A small light hangs from this pin under a ceiling clamp, and the user also turns the pin by hand, with up to 2 N m, to lock the clamp with 1,300 N. Its lower end enters a 5/8 inch socket, which calls for 15.8 to 16.0 mm across, a neck 11.5 to 12 mm across and 18 to 24 mm long for the thumb screw, and an end collar of 7 to 9 mm; the light weighs 5 kg. The top face, taken as datum, bears on a 16 mm washer with an 8.4 mm bore, through which a fixed M6 screw reaches 15.7 mm down, with a 9.4 mm wide collar that ends 0.85 mm down and a thread that starts 3.2 mm down; the pin may be 100 mm long and weigh 50 g, and 20,000 a year are wanted.

Mass picks the material. This shape weighs about 120 g in steel and 42 g in aluminium 6061-T6. Drawn 5/8 inch bar is 15.875 mm across, inside the socket's limits, so the body needs no turning. A CNC lathe does the rest in two collet set-ups, and the pin is clear anodised.

It is 91.5 mm long, with 60 mm of plain body for the hand. The neck is 12 mm across and 21 mm long. A 45° cone joins it to the 8.5 mm collar, and a loose thumb screw comes to rest on that cone.

In the top, a recess 10 mm across and 4 mm deep clears the screw's 9.4 mm collar and the start of its thread. The M6 thread runs from there to 18 mm, which gives 11.7 mm of engagement and 2.3 mm to spare beyond the screw's tip. The drill goes to 21 mm so that the tap has room. A small countersink leads the screw in.

CAD program (FreeCAD, mm):

```python
"""Baby pin: collar end on z = 0, top face (the datum) on z = PIN_L."""

import FreeCAD as App
import Part
from FreeCAD import Vector
from math import radians, tan

THREAD_D, PITCH = 6, 1  # M6
PIN_D = 15.875  # fits the 5/8 inch (16 mm) socket of a light
PIN_L = 91.5  # top end
NECK_D = 12
COLLAR_L = 8.5
SHOULDER_Z = 31.5
NECK_R = 0.5
PIN_CHAMFER = 0.4
RECESS_D, RECESS_H = 10, 4  # clears the screw's collar and its thread's run-out
TAP_DEPTH = 18
DRILL_D, DRILL_DEPTH, DRILL_POINT = THREAD_D - PITCH, 21, 118
COUNTERSINK_D = 6.6
CONE_H = (PIN_D - NECK_D) / 2
DRILL_TIP = DRILL_D / 2 / tan(radians(DRILL_POINT / 2))


def circles(shape, radius):
    """Circular edges of the given radius."""
    return [e for e in shape.Edges
            if isinstance(e.Curve, Part.Circle) and abs(e.Curve.Radius - radius) < 1e-4]


body, neck = PIN_D / 2, NECK_D / 2
profile = [(0, 0), (body, 0), (body, COLLAR_L), (neck, COLLAR_L + CONE_H), (neck, SHOULDER_Z),
           (body, SHOULDER_Z), (body, PIN_L), (0, PIN_L), (0, 0)]
pin = Part.Face(Part.makePolygon([Vector(x, 0, z) for x, z in profile]))
pin = pin.revolve(Vector(0, 0, 0), Vector(0, 0, 1), 360)
pin = pin.makeFillet(NECK_R, circles(pin, neck))
pin = pin.makeChamfer(
    PIN_CHAMFER,
    [e for e in circles(pin, body) if abs(e.Curve.Center.z - COLLAR_L) > 0.01],
)

recess_z = PIN_L - RECESS_H
drill_z = PIN_L - DRILL_DEPTH
countersink_r = COUNTERSINK_D / 2  # 90 degrees, so as deep as its radius

recess = Part.makeCylinder(RECESS_D / 2, RECESS_H, Vector(0, 0, recess_z))
drill = Part.makeCylinder(DRILL_D / 2, DRILL_DEPTH, Vector(0, 0, drill_z))
thread = Part.makeCylinder(THREAD_D / 2, TAP_DEPTH - RECESS_H, Vector(0, 0, PIN_L - TAP_DEPTH))
countersink = Part.makeCone(
    0, countersink_r, countersink_r, Vector(0, 0, recess_z - countersink_r)
)
drill_point = Part.makeCone(0, DRILL_D / 2, DRILL_TIP, Vector(0, 0, drill_z - DRILL_TIP))

for tool in (recess, drill, thread, countersink, drill_point):
    pin = pin.cut(tool)

result = pin
Part.show(result)
```
